Roof of a hollow instrument housing on a spacecraft model. Millimetres from the middle of its front edge, x right, y to the rear.
- It closes a housing 240 wide and 160 deep, over the top edges of its four walls.
- At (48, 60) a round socket, 13.7 across, passes through, leaning 8 degrees to the right. A wooden block glued below holds it. Its boom may be pushed with 4 N, 326 above the roof.
- At (-28, 125) stands a turned fitting with a 9.6 spigot.
- At (110, 30) a 2.9 tapping screw from below holds a cap.
- Gold film covers most of the top.
- The walls can be cut from the same sheet as the roof.
- It sits near the top of the model, so grams count.

The boom's push makes 4 x 0.326 = 1.3 N m. The block passes that into the sheet, mostly on its longer side: 0.9 N m over a 60 mm strip of 2 mm ABS is 900 / 40 mm³ = 23 MPa, about half its strength. The roof is solvent-welded to walls of the same stock.

At 240 x 160 mm the roof covers all four walls' edges. The seams then lie at the sides, and none shows through the film on top.

The laser cuts three holes. The one for the socket is 16 mm: a 13.7 mm tube leaning 8 degrees through 2 mm of sheet takes up about 14.1 mm, which leaves at least 0.8 mm all round. The block alone places the boom. The spigot gets a 10 mm hole, with 0.4 mm of play for glue, and the cap's screw a 3.2 mm clearance hole. Nothing is threaded, as 2 mm of ABS would strip.

The part in CadQuery (millimetres):

```python
"""Large roof."""

import cadquery as cq

BUS_D = 260
SHEET = 2  # ABS, thin to keep the weight low down
HOUSING_D = 160
LARGE_W = 240
LARGE_X = 36
CAP_AT = (160, -100)
CAP_STEM_X = -14
BAFFLE_AT = (8, -5)
SPIGOT_D = 10
BOOM_AT = (84, -70)
BOOM_SLEEVE_HOLE = 16
WOOD_CLEAR = 3.2


def on_large_roof(x, y):
    """A place on the deck, in the coordinates of the large housing's roof."""
    return x - LARGE_X, y + BUS_D / 2


CAP_STEM_AT = (CAP_AT[0] + CAP_STEM_X, CAP_AT[1])
ROOF_HOLES = [([on_large_roof(*BOOM_AT)], BOOM_SLEEVE_HOLE), ([on_large_roof(*BAFFLE_AT)], SPIGOT_D), ([on_large_roof(*CAP_STEM_AT)], WOOD_CLEAR)]
width = LARGE_W
height = HOUSING_D
openings = ROOF_HOLES

panel = cq.Workplane("XY").box(width, height, SHEET, centered=(True, False, False)).translate((0, 0, -SHEET))
for places, diameter in openings:
    panel = panel.cut(cq.Workplane("XY").pushPoints(places).circle(diameter / 2).extrude(-SHEET))

result = panel
```
